Fitters reach a robot arm's wiring through a long window, closed by a thin flat plate. The joint has to keep out sanding dust and paint mist. Sizes are centred on the window.

- Window in the casting: 39.8 × 131.8 mm, corners R10.
- Recess round it: 50 × 142 mm, corners R15, 1.0 mm deep.
- The plate is 2 mm aluminium, 70 × 152 mm, and must end up flat on the metal outside the recess.
- Six M4 screws hold it, at ±29.5 mm across and 0 and ±56 mm along.
- The arm swings, but the joint itself doesn't move.
- 300 a year; the window may be opened several times in the arm's life.

A thin plate on six screws would bow over a hard seal, so this one is soft closed-cell foam. The sheet is 1.5 mm thick in a recess of 1.0 mm, and is squeezed by a third once the plate touches metal.

The frame is 49.5 × 141.5 mm outside, 0.25 mm clear of the recess on every side. Its opening is 40 × 132 mm with R10 corners, so the foam doesn't hang into the window where wiring could catch it.

Outer corners of R14.75 share their centres with the inner ones. The band is therefore 4.75 mm wide all the way round, with no thin place at the corners. The screws pass outside it, so it has no holes. It is cut from flat sheet in one piece, without joints.

CAD program (CadQuery, mm):

```python
"""Arm gasket."""

import cadquery as cq

GASKET = 1.5
HATCH_BAND = 5


def hatch_outline(size, grow=0.0):
    half_length, half_height, corner = (length + grow for length in size)
    return cq.Sketch().rect(2 * half_length, 2 * half_height).vertices().fillet(corner).reset()


WINDOW_OPENING = (20, 66, 10)

thickness = GASKET

opening = cq.Workplane("XY").placeSketch(hatch_outline(WINDOW_OPENING)).extrude(thickness)

result = (
    cq.Workplane("XY")
    .placeSketch(hatch_outline(WINDOW_OPENING, HATCH_BAND - 0.25))
    .extrude(thickness)
    .cut(opening)
)
```
